Design the left outer side of a surface grinder's welded cabinet, 60 a year, with y to the rear from the cabinet's top front edge and z up from the floor. Its inner face meets the floor, the top plate and a folded front sheet, whose outer face runs through (0, 780), (-155, 562) with an outside bend radius of 6 mm, and (-12, 15); at the rear, the back panel's outer face at y = 629 needs something to be joined to, and nothing may pass y = 632. A hydraulic unit, y = 97 to 533 and 461 mm high, stands on the floor at z = 18 and must come out sideways after being lifted 40 mm; a removable cover over that way is held by M5 screws at y = 32 and 595, z = 80, 395 and 710, and up to 3.1 kN of the machine's weight comes down at this end.

This side carries weight, yet most of its area must open for the hydraulic unit. I cut it from 3 mm S235 by laser and fold it once; it is then welded in and painted with the cabinet.

- **Opening:** y = 42 to 585 and z = 50 to 740. The lifted unit stands at z = 58, so it clears the sill by 8 mm.
- **Strength:** beside the opening, at least 63 mm of sheet is left in front and 47 mm behind. 3100 N / (110 x 3 mm) = 9 N/mm².
- **Rear flange:** 30 mm wide, folded inward at an inside radius of 3 mm. The back panel laps on it, and it stiffens the narrow rear strip.
- **Front edge:** it follows the front sheet's outer face, with the same 6 mm radius at the nose, so the two meet flush.
- **Cover screws:** six 6.4 mm holes take M5 clinch nuts, since 3 mm of sheet would hold under four threads.

Cut edges of outline and opening are broken by 0.3 mm.

The part in CadQuery (millimetres):

```python
"""Left side."""

import cadquery as cq

CLINCH_HOLE = {4: 5.4, 5: 6.4, 6: 8.7}
EDGE_BREAK = 0.3

SHEET = 3
CABINET_HALF, CABINET_BACK, CABINET_FOOT, CABINET_TOP = 508, 632, 15, 780
NOSE_Y, NOSE_Z, TOE_Y = -155, 562, -12
FRONT_LINE = [(0, CABINET_TOP), (NOSE_Y, NOSE_Z), (TOE_Y, CABINET_FOOT)]
OPENING_Y, OPENING_Z = (42, 585), (50, 740)
SIDE_COVER_SCREWS = [(y, z) for y in (OPENING_Y[0] - 10, OPENING_Y[1] + 10) for z in (80, 395, 710)]


def cabinet_side():
    """A side with its opening and a return flange at the rear."""
    outer_x, inner_x, flange_x = -CABINET_HALF, -CABINET_HALF + SHEET, -CABINET_HALF + 30
    bend_x, bend_y = -CABINET_HALF + 2 * SHEET, CABINET_BACK - 2 * SHEET
    side = (
        cq.Workplane("XY", origin=(0, 0, CABINET_FOOT))
        .moveTo(flange_x, CABINET_BACK)
        .lineTo(bend_x, CABINET_BACK)
        .tangentArcPoint((outer_x, bend_y), relative=False)
        .lineTo(outer_x, NOSE_Y)
        .lineTo(inner_x, NOSE_Y)
        .lineTo(inner_x, bend_y)
        .tangentArcPoint((bend_x, CABINET_BACK - SHEET), relative=False)
        .lineTo(flange_x, CABINET_BACK - SHEET)
        .close()
        .extrude(CABINET_TOP - CABINET_FOOT)
    )
    outline = (
        cq.Workplane("YZ")
        .polyline([*FRONT_LINE, (CABINET_BACK, CABINET_FOOT), (CABINET_BACK, CABINET_TOP)])
        .close()
        .extrude(-CABINET_HALF)
        .edges("<Y")
        .fillet(2 * SHEET)
    )
    opening = (
        cq.Workplane("YZ")
        .center(sum(OPENING_Y) / 2, sum(OPENING_Z) / 2)
        .rect(OPENING_Y[1] - OPENING_Y[0], OPENING_Z[1] - OPENING_Z[0])
        .extrude(-CABINET_HALF)
        .edges("|X")
        .fillet(4)
    )
    return side.intersect(outline).cut(opening)


def is_corner(edge):
    """Whether an edge runs through the thickness of the sheet."""
    return abs(edge.Length() - SHEET) < 0.001


screw_holes = (
    cq.Workplane("YZ")
    .pushPoints(SIDE_COVER_SCREWS)
    .circle(CLINCH_HOLE[5] / 2)
    .extrude(-CABINET_HALF)
)
blank = cabinet_side().cut(screw_holes)

result = (
    blank.faces()
    .filter(lambda face: any(is_corner(edge) for edge in face.Edges()))
    .edges()
    .filter(lambda edge: not is_corner(edge) and not edge.IsClosed())
    .chamfer(EDGE_BREAK)
)
```
